Please design the shelf from which a 0.3 kg camera gimbal hangs inside a small aircraft's body. Datum is the gimbal's pan axis, x across and y aft.

- Two longerons close the space at x ±47.25.
- Two bulkheads, 1.5 mm thick, support it from below at y -41 and +41.5.
- On top, centred over each bulkhead, stands a foam landing pad 12 mm thick, which presses with up to 570 N.
- The gimbal's four M3 studs come up at x ±29, y ±25, with nuts on top.
- A satellite receiver, 30 x 30 mm, stands up through the shelf, centred at x -4, y 8. So does a cable grommet, 14 mm across, at x 9, y -17.5.

In flight the gimbal pulls down with 25 N. When the aircraft lands on its back it pushes up with about 220 N, and for a moment with more, as its dampers bottom. 100 a year.

Everything meets this shelf in one plane, so a flat plate does: glass-epoxy laminate 1.5 mm thick, milled to its outline. Sanded and wiped clean, it glues well to longerons and bulkheads with epoxy. It weighs about 19 g, 12 g more than in birch plywood.

It measures 94.4 x 94.5 mm. The width fills the space between the longerons; the length carries the full thickness of both foam pads, whose load goes straight down into the bulkheads.

The stud holes are 3.2 mm. One port of 42 x 54 mm with 6 mm corners lets receiver and grommet through together, with at least 3 mm along their sides and 1.8 mm at the receiver's nearest corner, taken as square. It leaves more than 5 mm to the nearest stud hole.

The landing decides the strength. If half of 220 N goes to the longerons, each side takes 55 N at 18 mm, or 1,000 N mm. The strips ahead of and behind the port, 40.5 mm wide together, have 15 mm³: about 66 MPa. Thin three-ply birch bears about that along its face grain, but only some 11 MPa across it. The other half of the load bends the strips beside the port the other way: 55 N at 16 mm on 20 mm³, or about 45 MPa. No one direction of the grain serves both, and if the longerons take the whole load, it is about 130 MPa.

So plywood of this thickness is too weak for the landing, whichever way its grain runs. The glass-epoxy laminate bears about 300 MPa or more both ways, over twice the 130 MPa. The dampers' knock comes on top, so it still needs a drop test.

The part in FreeCAD (millimetres):

```python
"""Gimbal deck."""

import FreeCAD as App
import Part
from FreeCAD import Vector

PLY = 1.5  # the longerons' plywood; the deck's glass-epoxy laminate is as thick
MID_WALL = 231
AFT_WALL = 313.5
LONGERON = 48
WALL_PAD_T = 12
GIMBAL_Y = 272
DAMPER_AT = (29, 25)
DECK_PORT = (-1, -1, 42, 54, 6)


def opening(size):
    x, y, width, length, radius = size
    block = Part.makeBox(width, length, 2 * PLY, Vector(x - width / 2, y - length / 2, -PLY))
    corners = [e for e in block.Edges if e.BoundBox.ZLength > PLY]
    return block.makeFillet(radius, corners)


def disc(x, y, d):
    return Part.makeCylinder(d / 2, 2 * PLY, Vector(x, y, -PLY))


DECK_HALF = LONGERON - PLY / 2 - 0.05
DAMPERS = [(i * DAMPER_AT[0], k * DAMPER_AT[1]) for i in (1, -1) for k in (1, -1)]

front, back = MID_WALL - WALL_PAD_T / 2 - GIMBAL_Y, AFT_WALL + WALL_PAD_T / 2 - GIMBAL_Y

deck = Part.makeBox(2 * DECK_HALF, back - front, PLY, Vector(-DECK_HALF, front, -PLY / 2))
result = deck.cut([*(disc(x, y, 3.2) for x, y in DAMPERS), opening(DECK_PORT)])
Part.show(result)
```
